- One of two rear legs of a table that holds stacks of cardboard beside a conveyor. Heights are from the floor.
- It stands against the conveyor's front rail, which spans 765 to 845 mm. The leg, closed by a 3 mm plastic cap, must end level with the rail's top. The cap has a plug for a 6.8 mm bore.
- It stands on a levelling foot with an M8 stud that enters 22 mm; the leg's lower end is at 88 mm.
- Two 40 mm square rails, with M8 threads in their ends, meet its inner side at 200 and 690 mm.
- Corner brackets join it to the conveyor and to the table's side rail, and must allow adjustment.
- Load: up to 900 N down on an uneven floor.
- 80 a year.

From 88 mm to 842 mm, under the cap, the leg is 754 mm long. I saw it from anodised 40 x 40 mm T-slot profile in 6063-T6, whose slots hold the corner brackets at any height.

Only the lower end is tapped, M8 x 28 deep, for the foot. The upper end keeps its plain 6.8 mm core, which grips the cap's plug.

Two 9 mm cross holes, 112 and 602 mm from the lower end, take the rails' bolts. Their mouths are opened to 15 mm through the slot's lips on both sides, so the heads sit on the slot's floor and the same leg fits left or right.

At a hole about 610 mm² of section remains, so 900 N gives 1.5 MPa.

The part in OpenSCAD (millimetres):

```openscad
// Board rear leg, upright; z = 0 is its lower end, 88 mm above the floor.

$fn = 96;
eps = 0.01;

// M8
THREAD = 8;
TAP_DRILL = 6.8;
CLEAR = 9;

PROFILE = 40;
HALF = 20;
SLOT_MOUTH = 8.2;
SLOT_LIP = 4.3;
SLOT_WIDTH = 20;
SLOT_WALL = 8.3;
SLOT_DEPTH = 11;
SLOT_FLOOR = 14.6;
CORNER_R = 3;
CORNER_BORE = 6;
CORNER_BORE_AT = 15;
CORE_THREAD = 28;
BOLT_ACCESS = 15;  // through bolts seat on the slot's floor
BOARD_LEG_END = 88;
BOARD_LEG_TOP = 842;
BOARD_RAIL_Z = [200, 690];
LENGTH = BOARD_LEG_TOP - BOARD_LEG_END;

// Hole for an M8 through bolt across the profile, opened from both sides for the head.
module cross_bolt() {
    rotate([0, 90, 0])
        cylinder(d = CLEAR, h = PROFILE + 2 * eps, center = true);
    for (side = [0, 180])
        rotate([0, 0, side])
            translate([HALF - SLOT_LIP - 0.7, 0, 0])
                rotate([0, 90, 0])
                    cylinder(d = BOLT_ACCESS, h = SLOT_LIP + 0.7 + eps);
}

module slot() {
    polygon([
        [HALF + eps, SLOT_MOUTH / 2],
        [HALF - SLOT_LIP, SLOT_MOUTH / 2],
        [HALF - SLOT_LIP, SLOT_WIDTH / 2],
        [HALF - SLOT_WALL, SLOT_WIDTH / 2],
        [HALF - SLOT_DEPTH, SLOT_FLOOR / 2],
        [HALF - SLOT_DEPTH, -SLOT_FLOOR / 2],
        [HALF - SLOT_WALL, -SLOT_WIDTH / 2],
        [HALF - SLOT_LIP, -SLOT_WIDTH / 2],
        [HALF - SLOT_LIP, -SLOT_MOUTH / 2],
        [HALF + eps, -SLOT_MOUTH / 2]
    ]);
}

module profile_section() {
    difference() {
        offset(r = CORNER_R)
            square(PROFILE - 2 * CORNER_R, center = true);
        circle(d = TAP_DRILL);
        for (angle = [0, 90, 180, 270])
            rotate(angle)
                slot();
        for (x = [-1, 1], y = [-1, 1])
            translate([x * CORNER_BORE_AT, y * CORNER_BORE_AT])
                circle(d = CORNER_BORE);
    }
}

difference() {
    linear_extrude(height = LENGTH)
        profile_section();
    for (z = BOARD_RAIL_Z)
        translate([0, 0, z - BOARD_LEG_END])
            cross_bolt();
    // threads are plain, at their major diameter
    translate([0, 0, -eps])
        cylinder(d = THREAD, h = CORE_THREAD + eps);
}
```
